Please design the ring that seals a jug's screw stopper against the collar it screws into. Zero is the collar's ledge. The ledge is flat from 53.2 mm diameter outward, round a 52 mm bore.

When the stopper is home, its flat shelf, 56 mm across, stops 2.0 mm above the ledge. Under the shelf the stopper's neck is 48.0 mm. A rib round it, 51.0 mm across, leaves a groove 1.1 mm high and 1.5 mm deep between itself and the shelf, with the neck as its floor. To get there the ring must pass a thread of 51.4 mm.

The stopper comes down 5 mm per turn, so the ring slides round on the ledge while it is being pressed. It must not fold or roll over, wet or dry, and a hand must still reach the stopper's end stop. It holds 0.3 bar of steam at 100 °C and touches the drink. 200,000 a year.

Sliding while being pressed is what decides the shape. A thin lip would fold, so the seal is a bead 1.5 mm wide at its foot that tapers to a narrow crest. It stands on a flat ring 1.2 mm thick, whose inner part is gripped in the 1.1 mm groove and can't roll.

The crest reaches 2.5 mm below the shelf when free and is pressed to 2.0 mm, a squeeze of 20%. It is at 53.5 mm diameter when free; with the ring stretched onto the neck it runs at about 54.6 mm, 0.7 mm outside the ledge's rounded edge. The estimate is some 40 N of pressing force and about 1 N m at the stop when dry; both are to be measured on samples.

The material is 40 Shore A silicone for heat and food contact. The bore is 46.8 mm, 2.5% under the neck, so the ring sits snugly, and it stretches by 10% to pass the thread. It is compression moulded and parted at its back, away from the bead.

CAD program (FreeCAD, mm):

```python
"""Stopper gasket. A ring with a broad-footed bead that meets the collar's ledge, and lets the stopper reach its end stop at about 1 N m.
Stretched into the stopper's groove, which keeps it from rolling over, it ends flush with the shelf; its back is z = 0."""

import math

import FreeCAD as App
import Part
from FreeCAD import Vector

SEAL_T, SQUEEZE, STRETCH = 1.5, 0.2, 0.025  # seals of 40 Shore A silicone are drawn free: too thick and too small by these shares
PLUG_R = 24
CUP_R = 28
SHELF_Z = 2

bore, outer, flat, tip = PLUG_R * (1 - STRETCH), CUP_R - 0.5, -1.2, -SHELF_Z / (1 - SQUEEZE)
middle = outer - SEAL_T / 2
bead = [(outer, flat), (middle + 0.13, tip), (middle - 0.13, tip), (outer - SEAL_T, flat)]

points = [(outer, -0.3), *bead, (bore, flat), (bore, 0), (outer - 0.3, 0)]
outline = Part.makePolygon([Vector(x, 0, z) for x, z in points])
bend = 0.3 * math.sqrt(0.5)
corner = Part.Arc(
    Vector(outer - 0.3, 0, 0),
    Vector(outer - 0.3 + bend, 0, -0.3 + bend),
    Vector(outer, 0, -0.3),
).toShape()
profile = Part.Face(Part.Wire(outline.Edges + [corner]))

result = profile.revolve(Vector(0, 0, 0), Vector(0, 0, 1), 360)
Part.show(result)
```
